- Side plate of the carriage on which a forklift's mast rolls forward. It links the mast's upright to the rear roller.
- Datum: the upright's rear face, and the floor.
- Roller stub: a 24.8 mm spigot, 11 long, 369.5 mm behind the upright and 131 above the floor.
- The roller pushes the carriage down there with 9 kN at full reach.
- A 40 mm base plate lies against the cheek's inner side, 70 to 110 above the floor.
- With the mast drawn in, the truck's body lies above everything more than 154 mm behind the upright, from 180 mm up.
- On the body's front, in line with the cheek, a rubber contact edge stands 25 mm out, from 260 mm up.
- With the mast drawn in, a safety switch under the body faces the cheek's inner side, 2.5 mm off, 389.5 mm behind the upright and 155 above the floor. It must lose the plate once the mast is about 30 mm out.
- Keep at least 60 mm above the floor.
- Used on every pallet, indoors. 300 a year, in mirrored pairs.

The body overhead splits the plate into two parts: a low arm that slides under it and a tall end against the mast. The arm runs from 70 to 175 mm above the floor, which leaves 5 mm under the body. It ends 50 mm behind the roller, and so 30 mm past the safety switch when the mast is in.

Where the arm begins, 260 mm from the roller, it carries 9 kN x 0.26 m = 2.3 kN·m. At 20 mm thickness and 105 mm height that is 64 MPa, without counting the base plate. Fatigue at the welds, more than the strength of S355, is the reason to keep the stress this low.

At the upright the plate rises to 480 mm, so its weld is about 400 mm long and lightly loaded. A sloping edge joins both heights. It starts 110 mm behind the upright and so, with the radius at its foot, stays 42 mm ahead of the body when the mast is in, and 41 mm ahead of the contact edge.

The inner corner between arm and sloping edge has a radius of 20 mm. It lies in tension where the arm carries its 64 MPa. A sharp corner would raise that to three times as much or more, and a fatigue crack would start there. The radius holds it to about 1.6 times, or 100 MPa, which a smooth cut edge stands.

A 25 mm hole takes the spigot, which is welded from behind. The plate is flat, so one laser-cut shape serves both sides.

The model, in build123d:

```python
"""Reach cheek. Side of the reach carriage.

y runs forward, with the upright's rear face at y = 879.5, and z runs up from the floor. The mast is drawn 100 mm out.
"""

from build123d import *

FRONT = 625
CLEARANCE, FRAME_Z = 70, 180  # undersides of the carriage and of the truck's body
WALL_T = 20
CORNER_R = 20  # a sharp corner would crack here, as the arm's top is in tension
ROLLER_D = 78
REACH_ROLLER_D = 88
TRACK_PLAY = 1
STUB_HOLE = 25
RAIL_T = 16
RAIL_W, REACH_RAIL_W = (d + TRACK_PLAY + 2 * RAIL_T for d in (ROLLER_D, REACH_ROLLER_D))
REACH_ROLLER_Z = CLEARANCE + REACH_RAIL_W / 2
MAST_Y = 935
MAST_REAR = MAST_Y - RAIL_W / 2
REACHED = 100
REACH_ROLLER_Y = 510
REACH_ROLLERS = [(REACH_ROLLER_Y, REACH_ROLLER_Z + TRACK_PLAY / 2), (MAST_Y, REACH_ROLLER_Z - TRACK_PLAY / 2)]  # each on the flange it bears on, so that the mast stands plumb


def outline(points, mode=Mode.ADD):
    Polygon(*points, align=None, mode=mode)


def holes(points, d):
    with Locations(*points):
        Circle(d / 2, mode=Mode.SUBTRACT)


rear, top = REACH_ROLLER_Y - 50, FRAME_Z - 5
corner = (FRONT + REACHED + 45, top)  # where the arm meets the sloping edge
with BuildPart() as part:
    with BuildSketch(Plane.YZ) as side:
        outline([(rear, CLEARANCE), (MAST_REAR, CLEARANCE), (MAST_REAR, 480), (MAST_REAR - 35, 480), corner, (rear, top)])
        fillet(side.vertices().sort_by_distance((*corner, 0))[:1], CORNER_R)
        holes(REACH_ROLLERS[:1], STUB_HOLE)
    extrude(amount=WALL_T)

result = part.part
```
